A small stainless roller chain lies on its side in a vacuum lock, round two sprockets with upright shafts. Over the long free span it droops and would meet the teeth low. Design a support that carries both runs level.

Datum: the idler's axis, at the lock floor. The drive sprocket's axis is 457.2 mm away. Each run's centre line is 16.3 mm to the side of the line between the axes, and the chain's mid-height is 30 mm above the floor. Between its upper and lower link plates is a clear height of 3.1 mm; the rollers there are 3.3 mm in diameter.

The idler's slide reaches 55 mm along the floor towards the drive. At the drive end a hole of 15 mm radius opens in the floor round the shaft. The floor may be tapped anywhere between. The chain weighs 150 g and runs at 40 mm/s, with no lubricant. Twenty a year.

Dry stainless on stainless would gall, so the guide is phosphor bronze. It is a bridge, cut by laser and folded from one 2.5 mm strip.

Its deck is 29 mm wide and reaches 14.5 mm to each side. The edges pass between the link plates and stop 0.1 mm short of the rollers. The deck's top is 31.5 mm above the floor, just under the upper plates at 31.55, so the chain rests on it as soon as it sags. With 3.1 mm between the plates, 2.5 mm sheet fits.

Feet and legs are narrower, 18 mm. The bridge starts 60 mm from the idler's axis, clear of its slide, and ends 16 mm short of the drive's, clear of the hole there. Each foot is 22 mm long with one 4.5 mm hole for an M4 screw. The bends have a 5 mm inside radius, twice the thickness.

CAD program (OpenSCAD, mm):

```openscad
// Chain guide. z = 0 is the lock floor. The idler's axis stands at x = -675, y = 0, and x runs from there towards the drive.

$fn = 96;
eps = 0.01;

CHAIN_PITCH = 6.35;
SPROCKET_TEETH = 16;
CHAIN_SPAN = 72;
IDLER_X = -675;
CHAIN_Z = 30;
SPROCKET_R = CHAIN_PITCH / 2 / sin(180 / SPROCKET_TEETH);
DRIVER_X = IDLER_X + CHAIN_SPAN * CHAIN_PITCH;
CHAIN_GUIDE = [IDLER_X + 60, DRIVER_X - 16];
CHAIN_GUIDE_T = 2.5;
CHAIN_GUIDE_FOOT = 22;
CHAIN_GUIDE_Z = CHAIN_Z + 1.5 - CHAIN_GUIDE_T;
CHAIN_GUIDE_SCREWS = [[CHAIN_GUIDE[0] + 7, 0], [CHAIN_GUIDE[1] - 7, 0]];

start = CHAIN_GUIDE[0];
end = CHAIN_GUIDE[1];
half = round((SPROCKET_R - 1.8) * 10) / 10;
left = start + CHAIN_GUIDE_FOOT;
right = end - CHAIN_GUIDE_FOOT;

module block(x0, x1, y0, y1, z0, z1, r) {
    translate([x0 + r, y0 + r, z0])
        linear_extrude(z1 - z0)
            offset(r = r)
                square([x1 - x0 - 2 * r, y1 - y0 - 2 * r]);
}

module drill(d, z0, z1, at) {
    for (p = at)
        translate([p[0], p[1], z0 - eps])
            cylinder(d = d, h = z1 - z0 + 2 * eps);
}

function unit(v) = v / norm(v);

// The arc that rounds the right angle a-p-b with radius r.
function corner(a, p, b, r) =
    let (u = unit(a - p), v = unit(b - p), n = $fn / 4)
    [for (i = [0 : n]) p + r * (u * (1 - sin(90 * i / n)) + v * (1 - cos(90 * i / n)))];

// A line with its right angles rounded, by r_left where it turns left and r_right where it turns right.
function rounded(line, r_left, r_right) =
    let (last = len(line) - 1)
    [
        line[0],
        for (i = [1 : last - 1])
            let (a = line[i] - line[i - 1], b = line[i + 1] - line[i])
            each corner(line[i - 1], line[i], line[i + 1],
                        a[0] * b[1] - a[1] * b[0] > 0 ? r_left : r_right),
        line[last]
    ];

// A sheet bent squarely at the points with an inside radius of so many thicknesses; the metal lies to the left of the line.
module folded(points, t, width, bend = 1) {
    last = len(points) - 1;
    lefts = [for (i = [0 : last - 1])
        let (w = unit(points[i + 1] - points[i])) [-w[1], w[0]]];
    other = [for (i = [0 : last])
        let (a = lefts[max(i - 1, 0)], b = lefts[min(i, last - 1)])
        points[i] + (a + b) * t / (1 + a * b)];
    near = rounded(points, (bend + 1) * t, bend * t);
    far = rounded(other, bend * t, (bend + 1) * t);
    rotate([90, 0, 0])
        linear_extrude(width, center = true)
            polygon(concat(near, [for (i = [len(far) - 1 : -1 : 0]) far[i]]));
}

difference() {
    union() {
        folded([[start, 0], [left, 0], [left, CHAIN_GUIDE_Z],
                [right, CHAIN_GUIDE_Z], [right, 0], [end, 0]],
               CHAIN_GUIDE_T, 18, 2);
        block(left + 8, right - 8, -half, half,
              CHAIN_GUIDE_Z, CHAIN_GUIDE_Z + CHAIN_GUIDE_T, r = 5);
    }
    drill(4.5, 0, CHAIN_GUIDE_T, CHAIN_GUIDE_SCREWS);
}
```
